The moving jaw of a spot welding gun swings through up to 18 degrees at each weld on a fixed, hardened and ground pin of 15.98 mm. Two of these bearings share a load of 2.8 kN. Each sits in an insulating sleeve of phenolic laminate whose seat is 19.00 mm across and 20 mm deep, against a shoulder with a 16.5 mm hole. The sleeve, 22.06 mm outside, is pressed with its bush into a 22.00 mm bore in the brass lever. Dust gets in and greasing is rare. At 200 guns a year that makes 400.

A slow swing under steady load, in dust and with little grease, suits a plain bronze bearing. It tolerates grit that would stop a needle bearing, and the wall here is only 1.5 mm. I turn it from phosphor bronze bar, bore and outside in one chucking, so they are concentric.

Using the full 20 mm seat, each bush carries 1.4 kN on 16 × 20 mm, or 4.4 MPa. That is low for this bronze, so wear should be slow.

The fits need care because the seat is laminate. The outside is 19.06 mm, a press of 0.06 mm that holds without splitting the sleeve. A free sleeve would stretch and hardly squeeze the bronze, but with the lever round it I expect the bore to close by about 0.05 mm, so I make it 16.08 mm. In place it then measures about 16.03 mm and runs on the pin with 0.05 mm clearance. Chamfers of 0.4 mm outside lead it into the sleeve, and 0.3 mm inside leads in the pin.

The part in CadQuery (millimetres):

```python
"""Pivot bush."""

import cadquery as cq

PIVOT_D = 16
BUSH_D = 19
BUSH_L = 20
PIVOT_BORE = PIVOT_D + 0.08  # closes by about 0.05 once the bush and its sleeve are pressed into the lever

result = (
    cq.Workplane("YZ")
    .circle((BUSH_D + 0.06) / 2)
    .circle(PIVOT_BORE / 2)
    .extrude(BUSH_L)
    .faces("<X or >X")
    .edges(cq.selectors.RadiusNthSelector(0))
    .chamfer(0.3)
    .faces("<X or >X")
    .edges(cq.selectors.RadiusNthSelector(-1))
    .chamfer(0.4)
)
```
